- Floor of a robot's head: all that the head holds stands on it or hangs from it, under 2 kg.
- Datum: midpoint between two M3 threads, 14 mm apart, in the top edge of the neck's plate; x sideways, b backward. The plate's edge is 34 wide and 8 deep.
- Face mechanism: M3 at x ±6, b 18 and 56. Its two side walls, 24.3 to 28.8 mm from the middle, pass down in front of the floor, from b -6.3 forward.
- Circuit board's posts: M3 at x ±52, b 30, and x ±32, b 72.
- The front and back shells screw on from outside, with M3 at 3 mm above the datum: x ±58 at b 0 and b 44, facing sideways; x ±16 at b 82, facing back.
- Two cable bundles come up at x ±40, b 12, through rubber grommets for 16 mm holes in 6 mm plate.
- Nods 25 degrees and leans 20.
- 50 robots a year.

Everything in the head is placed from this one piece, so it should be flat, stiff and accurate. It is milled from 6061-T6 plate and anodised.

The shells' screws set both outline and thickness. Their seats put the sides 58 mm from the middle and the rear edge at b 82. At 6 mm thick, an M3 thread in the edge has 1.5 mm of metal above and below it, and the grommets fit. Six such threads are 7 mm deep.

The sides run straight past the shell screws, then taper toward the back, where the head rounds off. The front edge ends 6 mm ahead of the neck's screws.

Two plain 3.4 mm holes take the screws into the neck's plate. The eight threads for face mechanism and posts go right through, so they can be tapped from one side. Two 16 mm holes take the grommets.

The part in CadQuery (millimetres):

```python
"""Head deck. The brief's datum lies at x 0, y -8, z -21 here; y runs backward, so b is y + 8."""

import cadquery as cq

PITCH = {2: 0.4, 3: 0.5, 4: 0.7, 5: 0.8}
CLEAR = {2: 2.4, 3: 3.4, 4: 4.5, 5: 5.5}
DECK_Z = (-21, -15)
DECK_X = 58
DECK_Y = (-14, 74)
DECK_SCREWS, FRAME_SCREWS = [(-7, -8), (7, -8)], [(x, y) for x in (-6, 6) for y in (10, 48)]
FACE_POSTS = [(-52, 22), (52, 22), (-32, 64), (32, 64)]
SKULL_SCREW_Y = -8
CRANIUM_SCREW_Y = 36
CRANIUM_SCREW_X = 16
GROMMETS = [(-40, 4), (40, 4)]
GROMMET_D = 16


def both_sides(half):
    """The corners of a symmetric outline, from those at positive u, listed upward."""
    return [*half, *[(-x, y) for x, y in half[::-1]]]


def tapped(body, seats, m, depth):
    """Blind threads, drilled three pitches deeper."""
    for at, inward in seats:
        seat = cq.Plane(origin=at, xDir=(0, 0, 1), normal=inward)
        body = body.cut(cq.Workplane(seat).circle(m / 2).extrude(depth))
        body = body.cut(cq.Workplane(seat).circle((m - PITCH[m]) / 2).extrude(depth + 3 * PITCH[m]))
    return body


t = DECK_Z[1] - DECK_Z[0]
mid_z = sum(DECK_Z) / 2
SKULL_SEATS = [((s * DECK_X, SKULL_SCREW_Y, mid_z), (-s, 0, 0)) for s in (-1, 1)]
CRANIUM_SEATS = [
    *[((s * DECK_X, CRANIUM_SCREW_Y, mid_z), (-s, 0, 0)) for s in (-1, 1)],
    *[((s * CRANIUM_SCREW_X, DECK_Y[1], mid_z), (0, -1, 0)) for s in (-1, 1)],
]

# Sharp corners first, then rounded
part = (
    cq.Workplane("XY", origin=(0, 0, DECK_Z[0]))
    .polyline(both_sides([(DECK_X, DECK_Y[0]), (DECK_X, 42 + 8 / 3), (36, DECK_Y[1])]))
    .close()
    .extrude(t)
    .edges("|Z").edges("not <Y").fillet(8)
    .edges("|Z").edges("<Y").fillet(2)
)

part = (
    part.faces(">Z").workplane(origin=(0, 0, DECK_Z[1]))
    .pushPoints(GROMMETS).hole(GROMMET_D)
    .pushPoints(DECK_SCREWS).hole(CLEAR[3])
    .pushPoints(FRAME_SCREWS + FACE_POSTS).hole(3)
)

result = tapped(part, SKULL_SEATS + CRANIUM_SEATS, 3, 7)
```
